Each end of a slide's carriage needs a cap that turns two rows of 4 mm balls from the outer tracks into return holes and spreads grease to both rows and to the ball nut. From the screw's axis, tracks lie 21.75 mm and returns 13.75 mm to each side, 4 mm down, with a half-spool guide of 3 mm radius and 6 mm height between them; the carriage is 43 mm wide and reaches 11 mm down, with M3 threads at 15.5 mm out and 3 mm up and 2.5 mm locating holes at 16.5 mm out and 8.5 mm down; the M3 grease port is 10 mm to one side and 6 mm up. A rubber lip along each side sits in a dovetail 1.4 mm deep, its mouth 0.3 to 6.7 mm up. A 0.6 mm spring wire, 24.1 mm out and 4 mm down, keeps each row's balls in when the carriage is off the rail; its ends turn 4 mm inward over the caps and hook 1.4 mm into them. A 12 mm screw passes through, a 1 mm rubber wiper and a steel plate cover the outside, two buffers 11 mm out and 6 mm down press with up to 680 N each, and 2,000 caps are made a year.

Curved ball paths and fine channels, 2,000 times a year, point to injection moulding. Acetal slides well against balls and stands grease.

The half turns have a 4 mm radius and a 4.3 mm path, so they are 6.15 mm deep; a thickness of 8.5 mm leaves 2.35 mm outside them, but only 1 mm beside the pocket for the retaining wire's hook. Scoops reach into the rail's tracks and lead the balls into the turns. The guides press into seats slightly under their size.

Grease channels, 0.8 mm wide and 1 mm deep, are moulded in the inner face and closed by the carriage. From a tee under the screw, three ways of one section and length lead to the two turns and the nut. The plastic under the turns is left solid: a 2.6 mm pocket there, 6.5 mm deep, would cut into each way to a turn and swallow some 30 mm³ of grease, about twice what the way itself holds, before the balls got any. The cost is a wall about 6 mm thick, which may sink as it cools and let grease leak out of these ways, so the first mouldings must be checked for it.

Two pegs locate the cap. Bosses 1 mm high pass through the wiper, so the screws clamp the cap and not the rubber. Pockets 6.5 mm deep keep the other walls more even, but leave 2 mm behind part of each buffer, a place to test. Two notches take a blade to prise the cap off.

The model, in build123d:

```python
"""End cap. Its face at y = 0 lies on the carriage's block. Heights (z) count from the rail's base, 23 mm under the screw's axis."""

from math import atan2, cos, radians, sin, tan
from build123d import *

def mirrored(points):
    """The points, and then their mirror images across the middle of the stage."""
    return [*points, *((-u, v) for u, v in reversed(points) if u)]


AXIS_Z = 23
EDGE = 0.5
LEAD_IN = 0.3
DRAFT = 0.5  # on mouldings
PITCH = {2.5: 0.45, 3: 0.5, 4: 0.7, 5: 0.8, 10: 1}
GUIDE_BALL = 4
TRACK_X, TRACK_Z = 21.75, 19
TURN_R, RETURN_D = 4, 4.3
TURN_X, RETURN_X = TRACK_X - TURN_R, TRACK_X - 2 * TURN_R
SPOOL_R, SPOOL_H = 3, 6
SPOOL_PRESS = (0.04, 0.08)  # the cap grips the turn guide on its diameter and over its end faces
WIRE_D, WIRE_R, WIRE_LEG, WIRE_GAP = 0.6, 1, 4, 0.05  # keeps the loaded balls in the block when it is off the rail
WIRE_X, WIRE_PLAY = TRACK_X + (GUIDE_BALL + WIRE_D) / 2 + WIRE_GAP, 0.15  # in a slot along the bottom of the rail's track
WIRE_SEAT = 1.6
NUT_BORE = 13
TABLE_W = 42
BLOCK_Z, BLOCK_X, BLOCK_CHAMFER = 12, 21.5, 2.5
DECK_Z = 32.5
LIP_LOW, LIP_HIGH = 23.3, 29.7
DOVETAIL_DEPTH, DOVETAIL_ANGLE = 1.4, 60  # holds the side lip
CAP_SCREWS = mirrored([(15.5, 26)])
PEGS = mirrored([(16.5, 14.5)])
PEG_D = 2.4
PEG_L = 2
PEG_DRAFT = 2
CAP_T = 8.5
CAP_CHAMFER = 2
WIPER_T = 1
SCOOP_R, SCOOP_ROOT, SCOOP_FROM = 1.8, 2, 2.8
PORT, PORT_TAP = (-10, 29), 7.5  # M3, depth
GREASE_W, GREASE_DEPTH, GREASE_R, GREASE_Z, GREASE_BEND = 0.8, 1, 8, 13.2, 1.8
CORE_DEPTH, CORE_R = 6.5, 9.3
CORE_POCKET = [(6, 14.6), (10.4, 14.6), (10.4, 20), (6, 20)]
CORE_PINS = {2: [*mirrored([(6.5, 30.2), (16.8, 30.2)]), (-PORT[0], PORT[1])], 3: mirrored([(11, 24)])}  # by diameter
NOTCH_X, NOTCH_W, NOTCH_L, NOTCH_DEPTH = 4, 4, 0.7, 0.6  # in the cap's top, at its seam with the block
BOSS_D = 6
CAP_HOLE = 3.5
AHEAD = (0, 1, 0)
AXIS = [(0, AXIS_Z)]
HANGING = (Align.CENTER, Align.CENTER, Align.MAX)


def across(y):
    """The plane across the stage at y: sketches on it are in x and z, and its normal points to -y."""
    return Plane.XZ.offset(-y)


def at_y(y, points):
    return [(x, y, z) for x, z in points]


def pilot_depth(d, depth):
    """How deep the tap drill goes under a blind thread."""
    return depth + 3 * PITCH[d]


def holes(points, outward, d, depth, lead_in=0):
    """Holes into the face that looks outward."""
    with Locations(*[Plane(point, z_dir=outward) for point in points]):
        Cylinder(d / 2, depth, align=HANGING, mode=Mode.SUBTRACT)
        if lead_in:
            Cone(d / 2, d / 2 + lead_in, lead_in, align=HANGING, mode=Mode.SUBTRACT)


def tapped_holes(points, outward, d, depth, drilled=None, lead_in=LEAD_IN):
    holes(points, outward, d, depth, lead_in)
    holes(points, outward, d - PITCH[d], drilled or pilot_depth(d, depth))


WIRE_SLOT = WIRE_D + 2 * WIRE_PLAY
TABLE_X, DOVETAIL_X = TABLE_W / 2, TABLE_W / 2 - DOVETAIL_DEPTH
UNDERCUT = DOVETAIL_DEPTH / tan(radians(DOVETAIL_ANGLE))
CARRIAGE_SIDE = [(BLOCK_X - BLOCK_CHAMFER, BLOCK_Z), (BLOCK_X, BLOCK_Z + BLOCK_CHAMFER), (BLOCK_X, LIP_LOW - (BLOCK_X - TABLE_X)),
                 (TABLE_X, LIP_LOW), (DOVETAIL_X, LIP_LOW - UNDERCUT), (DOVETAIL_X, LIP_HIGH + UNDERCUT), (TABLE_X, LIP_HIGH)]
CAP_TOP = [(TABLE_X, DECK_Z - CAP_CHAMFER), (TABLE_X - CAP_CHAMFER, DECK_Z)]
CAP_OUTLINE = mirrored(CARRIAGE_SIDE + CAP_TOP)


def ball_turn():
    """The room in the cap for one half turn of the guide balls and their turn guide, about z."""
    seat_r, seat_h, r = SPOOL_R - SPOOL_PRESS[0] / 2, (SPOOL_H - SPOOL_PRESS[1]) / 2, RETURN_D / 2
    with BuildPart() as room:
        with BuildSketch(Plane.XZ):
            with BuildLine():
                Polyline((TURN_R, r), (seat_r, r), (seat_r, seat_h), (0, seat_h), (0, -seat_h), (seat_r, -seat_h), (seat_r, -r), (TURN_R, -r))
                ThreePointArc((TURN_R, -r), (TURN_R + r, 0), (TURN_R, r))
            make_face()
        revolve(axis=Axis.Z, revolution_arc=180)
    return room.part


def scoop_section():
    with BuildSketch() as section:
        with Locations(*mirrored([(TRACK_X - SCOOP_ROOT / 2, TRACK_Z)])):
            SlotCenterToCenter(SCOOP_ROOT, 2 * SCOOP_R)
    return section.sketch


def scoops():
    """They reach into the rail's tracks and lead the balls into the turns."""
    with BuildPart() as pair:
        extrude(across(SCOOP_FROM) * scoop_section(), SCOOP_FROM - CAP_T, taper=DRAFT)
    return pair.part


def bosses():
    """They pass through the wiper, so that the cap screws clamp the cap and not the rubber."""
    with BuildPart() as pair:
        with BuildSketch(across(CAP_T)):
            with Locations(*CAP_SCREWS):
                Circle(BOSS_D / 2)
        extrude(amount=-WIPER_T, taper=DRAFT)
    return pair.part


def wire_seats():
    """Grooves in the cap's outer face for the ends of the retaining wires, each with a pocket for the hook."""
    middles = mirrored([(WIRE_X - WIRE_LEG / 2, CAP_T)])
    with BuildPart() as pair:
        with BuildSketch(Plane.XY.offset(TRACK_Z)):
            with Locations(*middles):
                Rectangle(WIRE_LEG + WIRE_SLOT, 2 * WIRE_SEAT)
                with Locations((0, -WIRE_D - WIRE_SEAT)):
                    RectangleRounded(WIRE_LEG - WIRE_D, 2 * WIRE_SEAT, WIRE_R - WIRE_D / 2, mode=Mode.SUBTRACT)
        extrude(amount=WIRE_SLOT / 2, both=True)
    return pair.part


port_angle = atan2(PORT[1] - AXIS_Z, -PORT[0])
outlet, inlet = mirrored([(GREASE_R * cos(port_angle), AXIS_Z + GREASE_R * sin(port_angle))])
tee = (0, AXIS_Z - GREASE_R)
branches = mirrored([(RETURN_X, TRACK_Z), (RETURN_X, GREASE_Z + GREASE_BEND), (RETURN_X - GREASE_BEND, GREASE_Z)])
with BuildPart() as cap:
    with BuildSketch(across(0)):
        Polygon(*CAP_OUTLINE, align=None)
    extrude(amount=-CAP_T, taper=DRAFT)
    add(scoops())
    add(bosses())
    add(wire_seats(), mode=Mode.SUBTRACT)
    with Locations(*at_y(0, mirrored([(TURN_X, TRACK_Z)]))):
        add(ball_turn(), mode=Mode.SUBTRACT)

    # Grease runs from the port to a tee under the screw; from there three ways of one section and length lead to both turns and to the nut
    with BuildSketch(across(0)):
        SlotArc(Edge.make_three_point_arc(inlet, tee, outlet), GREASE_W)
        for a, b in [(PORT, inlet), (outlet, AXIS[0]), (tee, (0, GREASE_Z)), *zip(branches, branches[1:])]:
            SlotCenterPoint((Vector(a) + Vector(b)) / 2, b, GREASE_W)
    extrude(amount=-GREASE_DEPTH, mode=Mode.SUBTRACT)

    # Two notches at the seam take a blade to prise the cap off
    with Locations(*at_y(0, mirrored([(NOTCH_X, DECK_Z)]))):
        Box(NOTCH_W, 2 * NOTCH_L, 2 * NOTCH_DEPTH, mode=Mode.SUBTRACT)

    # Cored pockets keep the walls more even; they stay clear of the grease ways, so there is none under the turns
    with BuildSketch(across(0)) as pockets:
        for way in (1, -1):
            Polygon(*[(way * x, z) for x, z in CORE_POCKET], align=None)
        with Locations(*AXIS):
            Circle(CORE_R, mode=Mode.SUBTRACT)
        fillet(pockets.vertices(), EDGE)
        for d, points in CORE_PINS.items():
            with Locations(*points):
                Circle(d / 2)
    extrude(amount=-CORE_DEPTH, taper=DRAFT, mode=Mode.SUBTRACT)
    with BuildSketch(across(0)):
        with Locations(*AXIS):
            Circle(NUT_BORE / 2)
        with Locations(*CAP_SCREWS):
            Circle(CAP_HOLE / 2)
    extrude(amount=-CAP_T - WIPER_T, taper=DRAFT, mode=Mode.SUBTRACT)
    tapped_holes(at_y(CAP_T, [PORT]), AHEAD, 3, PORT_TAP, drilled=CAP_T)
    with BuildSketch(across(0)):
        with Locations(*PEGS):
            Circle(PEG_D / 2)
    extrude(amount=PEG_L, taper=PEG_DRAFT)

result = cap.part
```
